On the moving column of a spraying gantry, a plate hangs beside the column and holds the front end of a cable-carrier bracket. Its datum is the pair of M4 screws by which a fixed arm holds it: they are 40 mm apart, and their middle is 80 mm from the column's centre line. The column's side is 50 mm from that line. The bracket's flange is screwed on 95 mm lower, with two M4 screws 36 mm apart. Arm and flange both lie on the plate's front face, and their screws come from the front. Carrier and hoses weigh about 25 N and act 375 mm behind the plate's front face. A motor cable and a glaze hose need places for ties in between. The column moves in two directions, in glaze mist. Twenty a year.

If the plate took the carrier's whole moment, it would see 25 N × 0.375 m = 9.4 N m across its thickness. The weakest section runs through three tie holes, where 42.5 mm of width remains. At 6 mm thick that gives 37 MPa, low for 6061-T6, and aluminium keeps the moving column light.

Six millimetres also holds eight turns of M4, so all four fixing holes are tapped in the plate. The screws go in from the front, and no nut has to be held behind.

The plate is 56 mm wide and 128 mm long, and its inner edge passes the column's side with 2 mm to spare. Five 4.5 mm holes between the two screw pairs take cable ties, in rows of three and two.

The blank is laser cut with 2 mm corners, and its holes are then machined. Anodising protects it from the glaze.

CAD program (CadQuery, mm):

```python
"""Chain hanger. x runs from the column's centre line, -y is the front and z is up; the middle of the datum screws is at (80, -92, 1388), on the front face."""

import cadquery as cq

CLEAR = {3: 3.4, 4: 4.5, 5: 5.5, 6: 6.6, 8: 9, 10: 11}
COLUMN_Y = -92
CHAIN_W = 56
Y_CHAIN_R = 50
Y_CHAIN_X = 80
Y_CHAIN_Z = 1105
Y_CHAIN_EAR = 88
HANGER_X, HANGER_Z, HANGER_W, HANGER_T = Y_CHAIN_X, 1398, CHAIN_W, 6


def grid(xs, zs):
    return [(x, z) for x in xs for z in zs]


def both(pitch, middle=0):
    return (middle - pitch / 2, middle + pitch / 2)


HANGER_HOLES = grid(both(40, HANGER_X), [HANGER_Z - 10])
TIE_HOLES = grid((HANGER_X, *both(34, HANGER_X)), [HANGER_Z - 47]) + grid(both(17, HANGER_X), [HANGER_Z - 72])
Y_CHAIN_TOP_HOLES = grid(both(36, Y_CHAIN_X), [Y_CHAIN_Z + 2 * Y_CHAIN_R + Y_CHAIN_EAR])


hanger = (
    cq.Workplane("XZ", origin=(0, COLUMN_Y, 0))
    .pushPoints([(HANGER_X, HANGER_Z - 54)])
    .rect(HANGER_W, 128)
    .extrude(-HANGER_T)
    .edges("|Y")
    .fillet(2)
    .pushPoints(HANGER_HOLES + Y_CHAIN_TOP_HOLES)
    .hole(4)
    .pushPoints(TIE_HOLES)
    .hole(CLEAR[4])  # for the ties of the Z motor's cable and the glaze hose
)

result = hanger
```
